Behind the back of a bench slide stainer sit its electrics, a fan and a carbon cassette. A panel must close this bay. Millimetres from centre (x) and bench (z); it lies on y 610.

- Chassis: M4 threads at x ±160/±490, z 97/569. The case reaches x ±522 and z 582; a drain plate below ends at z 82.
- Cassette, 320 x 150, centred on x 280, z 192, is changed from behind. Its door, 352 x 164, takes M3 screws at x 111/449, z 142/242.
- Fan, centred on x 280, z 335, blows out into a steel spigot of 111 bore, which joins the panel. Fingers must not reach its blades.
- Supply and control board, x −397 to 60, z 140 to 273, need cooling; the supply alone sheds about 35 W (200 / 0.85 − 200).
- No opening within 100 of the mains terminals at x −389, z 246 to 255.
- M4 earth stud at x −320, z 125.
- 200 a year.

Everything this panel meets lies in one plane, so it stays flat: 1,044 x 494 mm, laser-cut from 1.5 mm DC01 steel and powder coated after the spigot is welded on. Its lower edge, at z 88, clears the drain plate by 6 mm.

The cassette passes through an opening of 322 x 152 mm, with 1 mm to spare all round. Four press-in M3 nuts hold the door's screws, since the sheet alone would give three turns of thread (1.5 / 0.5).

In front of the fan are eleven slots, 6 mm wide, too narrow for a finger. They form a round field 109 mm across, which lies inside the spigot's 111 mm bore.

The electrics are cooled by 34 upright slots of 4 x 50 mm in two rows. Air enters at z 140 and leaves at z 300, above the supply. The rows start at x −260, which keeps them more than 100 mm from the mains terminals.

The model, in CadQuery:

```python
"""Rear panel."""

import math
import cadquery as cq

SIDES = (-1, 1)
HALF = 525
BACK = 610
TOP = 582
INSET = 3
THIN = 1.5  # sheet thickness
RIM_Z = 106
UPPER_X = HALF - INSET  # half the case's width at this panel
FAN_AT = (280, 335)
EARTH_AT = (-320, 125)  # stud with a toothed washer under its terminal
FILTER_AT = (FAN_AT[0], 192)
FILTER = (320, 150)
CLINCH = 4.2  # shank of an M3 clinch nut
CLEARANCE = 4.5  # for M4 screws

SCREWS = {
    "rear panel": [(x, z) for z in (RIM_Z - 9, TOP - 13) for x in (-490, -160, 160, 490)],
    "door": [(FILTER_AT[0] + i * (FILTER[0] + 18) / 2, FILTER_AT[1] + j * 50) for i in SIDES for j in SIDES],
}


def plate(at, width, height):
    """A sheet with rounded corners, from the panel's inner face outward."""
    return (
        cq.Workplane("XZ", origin=(0, BACK, 0))
        .moveTo(*at)
        .rect(width, height)
        .extrude(-THIN)
        .edges("|Y")
        .fillet(2)
    )


def vents(body, at):
    """A round field of slots over the fan."""
    for k in range(-5, 6):
        length = 2 * round(math.sqrt(53 ** 2 - (9 * k) ** 2))
        body = body.pushPoints([(at[0], at[1] + 9 * k)]).slot2D(length, 6).cutBlind(-THIN)
    return body


bottom = RIM_Z - 18
panel = plate((0, (bottom + TOP) / 2), 2 * UPPER_X, TOP - bottom)
panel = panel.cut(plate(FILTER_AT, FILTER[0] + 2, FILTER[1] + 2))
panel = vents(panel, FAN_AT)
panel = (
    panel
    .pushPoints([(x, z) for x in range(-260, 61, 20) for z in (140, 300)])
    .slot2D(50, 4, 90)
    .cutBlind(-THIN)  # none within 130 of a live terminal
    .pushPoints(SCREWS["rear panel"])
    .circle(CLEARANCE / 2)
    .cutBlind(-THIN)
    .pushPoints([EARTH_AT])
    .circle(4 / 2)
    .cutBlind(-THIN)
    .pushPoints(SCREWS["door"])
    .circle(CLINCH / 2)
    .cutBlind(-THIN)
)

result = panel
```
